In a small robot's gripper this crank swings one finger and, through teeth, turns a mirror-acting crank for the other finger. From the servo's axis, it sits on a 20 mm horn with M3 threads 7 mm out and a central screw head 5.6 mm across, carries the finger's 4.47 mm bush (3.2 mm of free length) at 31 mm, and meshes at 30 mm centres with 1.5 mm module, 20° teeth, turning equally and oppositely through 53° from closed, when both cranks lie side by side and the other has a tooth gap square to its arm. A guide link 7.6 mm wide then runs alongside in the same plane, on the other crank's side, 9.1 mm from this crank between centre lines. The servo stalls at 1.1 N m, half of which passes to the other crank, the finger's pivot then sees about 90 N, and 2,000 are needed a year for dry indoor use.

Equal motion at 30 mm centres means a 15 mm pitch radius, or 20 teeth on a full circle. The mesh travels only 53°, about three teeth, so seven teeth are enough and leave spares at both ends.

Everything lies in one plane, so I cut the crank by laser from 3 mm aluminium 5052. That leaves 0.1 mm on each side along the bush. The teeth have 0.25 mm of backlash, which allows for laser-cut flanks. At stall they carry 0.55 / 0.015 = 37 N, or about 26 MPa in bending.

The arm is 9.2 mm wide, which leaves 0.7 mm to the guide link, and sees 550 / 42 = 13 MPa. An 8 mm radius blends it into the hub on the side away from the teeth; the corner on the toothed side stays sharp, which so low a stress allows. The bush's eye is reamed to 4.5 mm for 0.03 mm of play, since slack there shows at the fingertips.

A 6.4 mm centre hole clears the horn's screw head, and two 3.2 mm holes take the screws into the horn. The crank is tumbled and anodised black.

The model, in build123d:

```python
"""Drive crank."""

from math import acos, atan2, cos, degrees, dist, radians, sin, tan
from build123d import *

SLOT_W = 3.4
HORN_CIRCLE = 14
PLATE_T = 3
GEAR_MODULE = 1.5
GEAR_TEETH = 20
GEAR_BACKLASH = 0.25
GEAR_Y = GEAR_MODULE * GEAR_TEETH / 2
CRANK = 31
CRANK_W = 9.2
CRANK_BLEND = 8
PIVOT_HOLE = 3.2
PIVOT_EYE = 4.5


def polar(r, angle, about=(0, 0)):
    return about[0] + r * cos(radians(angle)), about[1] + r * sin(radians(angle))


def slots(ends, width=SLOT_W):
    """Slots between pairs of end centres."""
    with BuildSketch(mode=Mode.PRIVATE) as face:
        for a, b in ends:
            with Locations(((a[0] + b[0]) / 2, (a[1] + b[1]) / 2)):
                SlotCenterToCenter(dist(a, b), width, rotation=degrees(atan2(b[1] - a[1], b[0] - a[0])))
    return face.sketch


def circles(places, d):
    with BuildSketch(mode=Mode.PRIVATE) as face:
        with Locations(*places):
            Circle(d / 2)
    return face.sketch


def cross(d, about=(0, 0)):
    """The four places of a servo horn's bolt circle."""
    return [polar(d / 2, angle, about) for angle in (0, 90, 180, 270)]


first_tooth = 180
bore = 6.4
hole_d = PIVOT_HOLE

step, root, tip, base = 360 / GEAR_TEETH, GEAR_Y - 1.25 * GEAR_MODULE, GEAR_Y + GEAR_MODULE, GEAR_Y * cos(radians(20))
involute = lambda r: tan(acos(base / r)) - acos(base / r)
half = lambda r: step / 4 + degrees(involute(GEAR_Y) - involute(r) - GEAR_BACKLASH / 4 / GEAR_Y)
with BuildPart(mode=Mode.PRIVATE) as part:
    with BuildSketch(mode=Mode.PRIVATE) as tooth:
        with BuildLine():
            Polyline(polar(base, -half(base)), polar(root - 1, -half(base)), polar(root - 1, half(base)), polar(base, half(base)))
            for s in (1, -1):
                ThreePointArc(*[polar(r, s * half(r)) for r in (base, GEAR_Y + 0.2, tip)])
            Line(polar(tip, half(tip)), polar(tip, -half(tip)))
        make_face()
    with BuildSketch() as plan:
        Circle(root)
        add(slots([((0, 0), (CRANK, 0))], CRANK_W))
        fillet(plan.vertices().sort_by_distance((root, CRANK_W / 2, 0))[0], CRANK_BLEND)
        with PolarLocations(0, 7, first_tooth, 7 * step):
            add(tooth.sketch)
        add(circles([(0, 0)], bore), mode=Mode.SUBTRACT)
        add(circles([(CRANK, 0)], PIVOT_EYE), mode=Mode.SUBTRACT)
        add(circles(cross(HORN_CIRCLE)[::2], hole_d), mode=Mode.SUBTRACT)
    extrude(amount=PLATE_T)

result = part.part
```
